- Holds the outer ring of a crossed roller bearing in a small robot actuator, and through it clamps a stack of rings behind, with about 2.4 kN.
- The actuator's case has a thread M42 × 0.5, 2 mm deep from its front face to the bearing.
- The bearing's outer ring is 41 mm outside and 36 mm inside at its face. The inner ring must stay free.
- A nut of 35.6 mm outside turns with the inner ring, in the same plane. The gap to it should be small, to keep grease in.
- A moving part passes 0.5 mm in front of the case, so nothing may stand proud.
- 6,000 a year.

There are 2 mm of depth and no room for screw heads, so the retainer is itself the screw: a flat ring threaded M42 × 0.5, flush with the case.

With 0.3 mm chamfers about 1.4 mm of thread is left. Taking half of it as metal, the shear is 2,400/(0.5 × π × 42 × 1.4) = 26 MPa, easy for 6061-T6. Tightening to 20 N m gives the clamping force.

The bore is 36.4 mm. That is just wider than the outer ring's inner edge, so the ring is pressed over nearly its whole face and the inner one isn't touched. It also leaves 0.4 mm round the turning nut, a close gap for the grease.

Four 1.2 mm holes on a radius of 19.5 mm take a pin spanner. The ring is turned from tube, drilled in a jig and anodised, with the thread left bare.

The part in OpenSCAD (millimetres):

```openscad
// Bearing retainer.

$fn = 192;

LEAD_IN = 0.3;
RETAINER_T = 2;
RETAINER_BORE = 36.4;
RETAINER_THREAD = [42, 0.5];
SPANNER_R = 19.5;
SPANNER_HOLE_D = 1.2;
FAR = 100;  // through everything

// Ring with its outer edges chamfered
module ring(bore, outside, height, edge = 0) {
    rotate_extrude()
        polygon([
            [bore / 2, 0],
            [outside / 2 - edge, 0],
            [outside / 2, edge],
            [outside / 2, height - edge],
            [outside / 2 - edge, height],
            [bore / 2, height]
        ]);
}

module spanner_holes() {
    for (k = [0:3])
        rotate([0, 0, 45 + 90 * k])
            translate([SPANNER_R, 0, 0])
                cylinder(d = SPANNER_HOLE_D, h = FAR, center = true);
}

module retainer() {
    difference() {
        ring(RETAINER_BORE, RETAINER_THREAD[0], RETAINER_T, LEAD_IN);
        spanner_holes();
    }
}

retainer();
```
